The earthed electrode of a cold-cathode vacuum gauge is worn by ions, so users must be able to pull it out with pliers and push in a new one. It goes into a steel chamber, 15.5 x 27.6 mm with 6.5 mm corners and 46 mm deep; the roof is the datum, and has a 13 mm hole in its middle for the live stem that carries the ring. Each corner has a recess 0.5 mm deep, from 0.6 to 4.6 mm below the roof. A live ring, 24 mm outside and 6.5 mm wide, hangs with its centre 15.4 mm below the roof and its axis along the 15.5 mm direction. The electrode must face both of the ring's sides. Live points near the ring's top reach 5.4 mm from the chamber's middle plane and need 0.8 to 1.2 mm to it. Gas must reach the ring from the open end, and contact with the wall must hold in any attitude from 0 to 80 °C.

A sprung U does everything in one piece: its two arms face the ring, and their own force makes the contact. I cut it by laser from 0.61 mm titanium grade 2, which is springy, non-magnetic and sputters slowly, and bend it over a mandrel.

The U is 45.5 mm tall and its tips stop on the roof. The arms are 21 mm wide, so their edges bear in the rounded corners and the faces stay off the flat wall. They are left splayed, 3.5° a side beyond the fitted position, and I estimate 5 to 6 N from each.

Near the tips the arms widen to 22.4 mm. These four ears catch in the recesses, and their sloping flanks let go when pulled, at about 12 N by estimate. The base and the arms' roots narrow to 18 mm to clear the wall. Two slots of 7 x 3.5 mm in the base admit the gas.

CAD program (OpenSCAD, mm):

```openscad
// Cathode, drawn as fitted. Z = 0 is the outside of its base, at the chamber's open end; Z points to the roof, which the tips meet at Z = 45.5.
// ROOF_Z and CATHODE_Z alone count from a plane 2.5 mm outside the chamber's mouth.

$fn = 96;

CHAMBER_W = 15.5;
CHAMBER_L = 27.6;
CHAMBER_R = 6.5;
ROOF_Z = 48.5;
CATHODE_W = 21;
CATHODE_T = 0.61;
CATHODE_Z = 3;
CATHODE_TIP_R = 3;
CATHODE_R = 1.2;
// the base and the arms' roots clear the wall
WAIST_W = 18;
WAIST_H = 12;
PLATE_Z = 16;
// four ears click into the body; their flanks let go at about 12 N
EAR_W = 22.4;
EAR_Z = 41.2;
EAR_FLANK = 0.5;
// each arm starts clear of the wall and leans out until it presses
CATHODE_CLEAR = 0.3;
CATHODE_LEAN = 0.6;
// gas inlets
SLOT_L = 7;
SLOT_W = 3.5;
SLOT_PITCH = 6.5;
CATHODE_H = ROOF_Z - CATHODE_Z;
CORNER_Y = CHAMBER_R - (CHAMBER_L - CATHODE_W) / 2;
CATHODE_X = CHAMBER_W / 2 - CHAMBER_R + sqrt(pow(CHAMBER_R, 2) - pow(CORNER_Y, 2)) - CATHODE_CLEAR;
eps = 0.01;

// One outline of the bent strip, rounded at the base; it runs on past the tips, where the arm's profile trims it.
module outline(inset) {
    x = CATHODE_X - inset;
    r = CATHODE_R + CATHODE_T - inset;
    top = CATHODE_H + 3 * CATHODE_R + CATHODE_T;
    tip = x + CATHODE_H * tan(CATHODE_LEAN) * (top - inset) / (CATHODE_H - inset);
    offset(r = r) offset(delta = -r)
        polygon([[-x, inset], [x, inset], [tip, top], [-tip, top]]);
}

module section() {
    difference() {
        outline(0);
        outline(CATHODE_T);
    }
}

module arm() {
    for (side = [0, 1])
        mirror([side, 0])
            polygon(concat(
                [[0, 0], [WAIST_W / 2, 0], [WAIST_W / 2, WAIST_H], [CATHODE_W / 2, PLATE_Z],
                 [CATHODE_W / 2, EAR_Z], [EAR_W / 2, EAR_Z + EAR_FLANK]],
                [for (a = [0 : 3 : 90])
                    [EAR_W / 2 - CATHODE_TIP_R * (1 - cos(a)), CATHODE_H - CATHODE_TIP_R * (1 - sin(a))]],
                [[0, CATHODE_H]]
            ));
}

module slot() {
    hull()
        for (side = [-1, 1])
            translate([side * (SLOT_L - SLOT_W) / 2, 0])
                circle(d = SLOT_W);
}

module cathode() {
    difference() {
        intersection() {
            rotate([90, 0, 0])
                linear_extrude(EAR_W + 2 * eps, center = true)
                    section();
            rotate([90, 0, 90])
                linear_extrude(2 * CHAMBER_W, center = true)
                    arm();
        }
        for (side = [-1, 1])
            translate([0, side * SLOT_PITCH / 2, -eps])
                linear_extrude(CATHODE_T + 2 * eps)
                    slot();
    }
}

cathode();
```
